This block sits low in a flatbed laser cutting head and holds a pull-out window cartridge above the cutting-gas chamber. Measure from the beam axis and the underside; x is right, y is back. Flat blocks close it at z = 0 and z = 27. The cartridge's tongue, 48 wide and 12 high with a round end, enters from the front and rests at z = 14.9; its seal stands 0.6 proud below and must be squeezed on the way in. Its front part fills the space ahead of y = −46, held by two M4 screws at x = ±35.5, z = 15. Nitrogen at 25 bar arrives from above at (−23, 41) and feeds a ring 52 across and 10 high round a 32 mm beam. Four M4 stack screws pass at (±41, ±30), 4 mm dowels sit at (42, 17) and (−42, −17), and wires pass at (28.5, −38). Two M6 machine screws lie at x = ±56, z = 13, behind a face at y = 50. Two M5 sensors watch window rim and gas pressure. Make 800 a year.

The block has to guide a drawer, seal against it and distribute gas, all within 27 mm of height. I mill it from 6061-T6, which needs no tooling.

The slot is 48.2 wide and 12.1 deep, so the tongue has 0.1 mm of play on each side and above. At its mouth a 15° ramp, 4 mm long, starts 1.07 mm below the floor. That clears the 0.6 mm of proud seal and presses it flat as the drawer slides home.

A 4.9 mm web separates the slot from the 52 mm gas chamber. Gas comes down an 8 mm hole and turns forward through a 6.8 mm cross drilling into the chamber, so no outside pipe is needed. The drilling's mouth in the rear face and the gauge port in the left side, which runs into it, both stand under the 25 bar. An M8 x 5 set screw with sealant must close each before gas is let in.

Both sensors share a sealed room in the right side. The window sensor looks into the slot, the other into the gas chamber. Ears 12 mm thick reach out to x = ±64 for the machine screws. The front flanks taper in by 4 mm to give fingers a hold behind the cartridge.

The model, in CadQuery:

```python
"""Window block."""

import math
import cadquery as cq

UP, DOWN, FRONT, BACK, LEFT, RIGHT = (0, 0, 1), (0, 0, -1), (0, -1, 0), (0, 1, 0), (-1, 0, 0), (1, 0, 0)
PITCH = {2: 0.4, 3: 0.5, 4: 0.7, 5: 0.8, 6: 1, 8: 1.25}  # ISO 261, coarse
CLEAR = {2: 2.4, 3: 3.4, 4: 4.5, 5: 5.5, 6: 6.6, 8: 9}  # ISO 273, medium
POINT = 0.6  # height of a 118 degree drill point over its radius
LEAD_IN = 0.3
CORD, CORD_DEPTH = 1.5, 1.15  # O-ring cord and the depth of its rebate
RAMP_ANGLE, RAMP = 15, 4  # the lead-in that squeezes a window seal
DOWEL, DOWEL_LENGTH = 4, 10


def stages(steps):
    """The diameters, depths and ends of a stepped hole. A tapped or reamed step brings its pilot hole."""
    out = []
    for kind, d, depth in steps:
        out.append((d, depth, kind == "drill"))
        if kind == "tap":
            out.append((round(d - PITCH[d] + 0.01, 1), depth + 2 * PITCH[d], True))
        if kind == "ream":
            out.append((round(d - 0.2, 1), depth + 0.6, True))
    out.sort(key=lambda s: (-s[0], -s[1]))
    return [s for k, s in enumerate(out) if all(s[1] > wider[1] for wider in out[:k])]


def hole_shape(steps):
    parts, top = stages(steps), 0
    outline = [(0, 0)]
    for k, (d, depth, pointed) in enumerate(parts):
        outline += [(d / 2, -top), (d / 2, -depth)]
        top = depth + pointed * POINT * (d - (parts[k + 1][0] if k + 1 < len(parts) else 0)) / 2
    if steps[0][0] in ("ream", "bore"):
        outline[1:2] = [(parts[0][0] / 2 + LEAD_IN, 0), (parts[0][0] / 2, -LEAD_IN)]
    return cq.Workplane("XZ").polyline([*outline, (0, -top)]).close().revolve(360, (0, 0), (0, 1)).val()


def holes(way, points, *steps):
    """Stepped holes; a step is (kind, diameter, depth), of the kinds drill, flat, tap, ream and bore."""
    shape = hole_shape(steps)
    return cq.Compound.makeCompound([shape.moved(cq.Plane(p, normal=way).location) for p in points])


def thread(d, length, grip):
    return ("tap", d, round(length - grip + 1.5 * PITCH[d] + 0.04, 1))


def rebate(ring):
    """The step of a hole that takes an O-ring of this bore."""
    return ("flat", ring + 2 * CORD, CORD_DEPTH)


WINDOW_THICK = 7
SEAL_HEIGHT, SHOULDER, SLOT_PLAY = 3, 2, 0.1

PLENUM = 10  # depth of the gas room under a process window
HALF = 48
REAR = 50
CHIN_Y = -66
DRAWER_Y = -46
WINDOW_BLOCK = 27
EAR_X = 64
LUG_X = 56
LUG_Y = 38
LUG_Z = 13
GALLERY, GALLERY_RING = (-23, 41), 11  # cutting gas
DUCT, DUCT_D = (28.5, -38), 7  # wires
WATCH_FLOOR, WATCH_BAY, WATCH_SEAT = 31, (-27, 13), 43.5
WINDOW_PROBE, GAS_PROBE, WATCH_GASKET, SHEET = (0, 19.5), (-9, 8), (1, 0.8), 1.52  # the gasket's thickness, free and squeezed
WATCH_BOLTS = [(-23.5, WINDOW_BLOCK / 2), (9.5, WINDOW_BLOCK / 2)]
GAUGE_PORT, GRIP_FROM, GRIP_DEPTH, GRIP_Z = (22, 6.5), 18, 4, 6
FLAT_BORE, FLAT_PLENUM, FLAT_TONGUE = 32, 52, 24
STACK_DOWELS = [(42, 17), (-42, -17)]
STACK_BOLTS = [(-41, -30), (41, -30), (-41, 30), (41, 30)]
CARTRIDGE_BOLTS = [(35.5, 15), (-35.5, 15)]

slot = SHOULDER + WINDOW_THICK + SEAL_HEIGHT + SLOT_PLAY
slot_floor = WINDOW_BLOCK - slot

block = cq.Workplane("XY", origin=(0, DRAWER_Y, 0)).box(
    2 * HALF, REAR - DRAWER_Y, WINDOW_BLOCK, centered=(True, False, False)
)
lugs = (
    cq.Workplane("XY", origin=(0, LUG_Y, LUG_Z))
    .box(2 * EAR_X, REAR - LUG_Y, 16, centered=(True, False, True))
    .edges("|Y")
    .fillet(5)
)
block = block.union(lugs)

half = FLAT_TONGUE + 0.1
drawer = (
    cq.Workplane("XY", origin=(0, DRAWER_Y, slot_floor))
    .box(2 * half, half - DRAWER_Y, slot, centered=(True, False, False))
    .edges("|Z and >Y")
    .fillet(FLAT_TONGUE)
)
ramp = (
    cq.Workplane("YZ")
    .polyline([
        (DRAWER_Y + RAMP, slot_floor),
        (DRAWER_Y - 2, slot_floor),
        (DRAWER_Y - 2, slot_floor - (RAMP + 2) * math.tan(math.radians(RAMP_ANGLE))),
    ])
    .close()
    .extrude(FLAT_TONGUE - 3, both=True)
)
block = block.cut(drawer).cut(ramp)

# room for the fingers behind the cartridge
grip = (
    cq.Workplane("XY", origin=(0, 0, GRIP_Z))
    .polyline([(HALF, GRIP_FROM), (HALF - GRIP_DEPTH, DRAWER_Y), (HALF, DRAWER_Y)])
    .close()
    .extrude(WINDOW_BLOCK - GRIP_Z)
)
block = block.cut(grip).cut(grip.mirror("YZ"))

watch_bay = cq.Workplane("XY", origin=(WATCH_SEAT, WATCH_BAY[0], 0)).box(
    HALF - WATCH_SEAT, WATCH_BAY[1] - WATCH_BAY[0], WINDOW_BLOCK, centered=False
)
watch_room = (
    cq.Workplane("XY", origin=(WATCH_FLOOR, -20, 2.5))
    .box(WATCH_SEAT - WATCH_FLOOR, 26, 22.2, centered=False)
    .edges("|X")
    .fillet(3.4)
)
duct_room = (
    cq.Workplane("XY", origin=(DUCT[0] - 1.5, DUCT[1] - 3, 0))
    .box(10.5, 26.5, 4, centered=False)
    .edges("|Z")
    .fillet(3.4)
)
block = block.cut(watch_bay).cut(watch_room).cut(duct_room)

dowel_hole = ("ream", DOWEL + 0.02, DOWEL_LENGTH / 2 + 0.5)
block = (
    block
    .cut(holes(RIGHT, [(WATCH_FLOOR, *p) for p in (WINDOW_PROBE, GAS_PROBE)], ("tap", 5, 5.5), ("drill", 3, 8)))
    .cut(holes(RIGHT, [(WATCH_SEAT, *p) for p in WATCH_BOLTS], thread(2, 6, SHEET + WATCH_GASKET[1])))
    .cut(holes(LEFT, [(-HALF, *GAUGE_PORT)], ("tap", 8, 7.5), ("drill", 6.8, HALF + GALLERY[0])))
    .cut(holes(DOWN, [(0, 0, 0)], rebate(FLAT_PLENUM + 1), ("flat", FLAT_PLENUM, PLENUM)))
    .cut(holes(UP, [(0, 0, slot_floor)], ("bore", FLAT_BORE, slot_floor - PLENUM + 0.5)))
    .cut(holes(UP, [(*GALLERY, WINDOW_BLOCK)], rebate(GALLERY_RING), ("drill", 8, WINDOW_BLOCK - 6)))
    .cut(holes(BACK, [(GALLERY[0], REAR, 6.5)], ("tap", 8, 7.5), ("drill", 6.8, 42)))
    .cut(holes(UP, [(*DUCT, WINDOW_BLOCK)], ("drill", DUCT_D, WINDOW_BLOCK + 0.3)))
    .cut(holes(BACK, [(x, REAR, LUG_Z) for x in (-LUG_X, LUG_X)], ("drill", CLEAR[6], REAR - LUG_Y + 0.3)))
    .cut(holes(DOWN, [(*p, 0) for p in STACK_BOLTS], ("drill", CLEAR[4], WINDOW_BLOCK + 0.3)))
    .cut(holes(FRONT, [(x, DRAWER_Y, z) for x, z in CARTRIDGE_BOLTS], thread(4, 16, DRAWER_Y - CHIN_Y - 11)))
    .cut(holes(UP, [(*p, WINDOW_BLOCK) for p in STACK_DOWELS], dowel_hole))
    .cut(holes(DOWN, [(*p, 0) for p in STACK_DOWELS], dowel_hole))
)

result = block
```
